The speed controller of an aircraft's nose motor lies in a box let into the belly, open downward for cooling. This part closes the box.

Datum: centre of the box's mouth; sizes in mm.

- Box outside 44 × 73, with 1 mm walls; the foam's opening, 44.2 × 73.2, continues below it.
- The controller, 32 × 70 × 11, fills the box's height and must be held up in it.
- Four screw posts in the box, 38 × 50 apart, for 2.2 mm tapping screws.
- Each end wall has a notch 22 wide and 11 high. Leads leave along its top, three of Ø4 in front, two of Ø4 and one of Ø1.8 behind; the rest must be shut.
- Air must reach the controller; gravel must not.
- It may stand 5 below the mouth, screw heads included, and comes off for service.
- 400 a year.

A plate 1.2 mm thick lies directly under the controller, so the four screws that close the box also hold up what is in it. They don't clamp it: the posts end level with the controller and take the screws' force, so one that is a little thin would rattle. A thin one gets a strip of soft foam, a little thicker than its gap, between it and the box's roof to take up the play. At the full 11 mm there is no play, and no room for foam. With their heads it stands 3 mm below the mouth. At 43.6 × 72.6 mm it drops into the foam opening with 0.3 mm to spare on each side.

Ten slots, each 28 × 3 mm, give about 820 mm² of opening. Larger gravel stays out, and the 3 mm bars between them are as wide as the slots.

At each end a tongue 21.5 mm wide rises 6.6 mm into the notch. It leaves 4.4 mm of height for the 4 mm leads and shuts what lies under them. Beside them the notch would stay open: of 22 × 4.4 = 97 mm², the leads fill 38 in front and 28 behind, which leaves 59 and 69 mm². Butyl sealing putty, which never sets, fills that. Each end gets two beads, 22 mm long: one 2 mm thick along the notch's top before the controller goes in, and one 3 mm thick under the leads before the box is closed, which the tongue presses up between them. Beside the leads the two make 5 mm in a height of 4.4 mm, so they are pressed together there too. Together they hold 225 mm³, three times the 69 mm³ that is open at most in the 1 mm wall; the spare comes out along the leads. Slit foam would not do, as the front leads lie only 0.2 mm apart. The putty pulls off by hand for service, and new beads go in before the box is closed again.

Slots and upright tongues in one thin piece would need a mould. At 400 a year I sinter it from PA12 powder, with no tooling.

The model, in OpenSCAD:

```openscad
// Controller grille. Holds the controller up in its box, keeps stones off it, and shuts the box's ends under the leads; z = 0 is its upper face

$fn = 96;

CRUISE_ESC = [32, 70, 11];
ESC_BOX = [44, 73];
ESC_WALL = 1;
ESC_SCREWS = [38, 50];
ESC_NOTCH = 22;
GRILLE_T = 1.2;

module esc_screws() {
    for (x = [-1, 1], y = [-1, 1])
        translate([x * ESC_SCREWS[0] / 2, y * ESC_SCREWS[1] / 2])
            children();
}

module rounded_rectangle(size, r) {
    offset(r = r)
        square([size[0] - 2 * r, size[1] - 2 * r], center = true);
}

// length is overall, along y
module slot(length, width) {
    hull()
        for (y = [-1, 1])
            translate([0, y * (length - width) / 2])
                circle(d = width);
}

union() {
    translate([0, 0, -GRILLE_T])
        linear_extrude(GRILLE_T)
            difference() {
                rounded_rectangle([ESC_BOX[0] - 0.4, ESC_BOX[1] - 0.4], 1.5);
                for (x = [-2:2], y = [-1, 1])
                    translate([x * 6, y * 16])
                        slot(28, 3);
                esc_screws()
                    circle(1.2);
            }

    // putty fills the rest of each notch, round the leads
    for (y = [-1, 1])
        translate([0, y * (ESC_BOX[1] - 0.4 - ESC_WALL) / 2, -GRILLE_T])
            linear_extrude(GRILLE_T + CRUISE_ESC[2] - 4.4)
                square([ESC_NOTCH - 0.5, ESC_WALL], center = true);
}
```
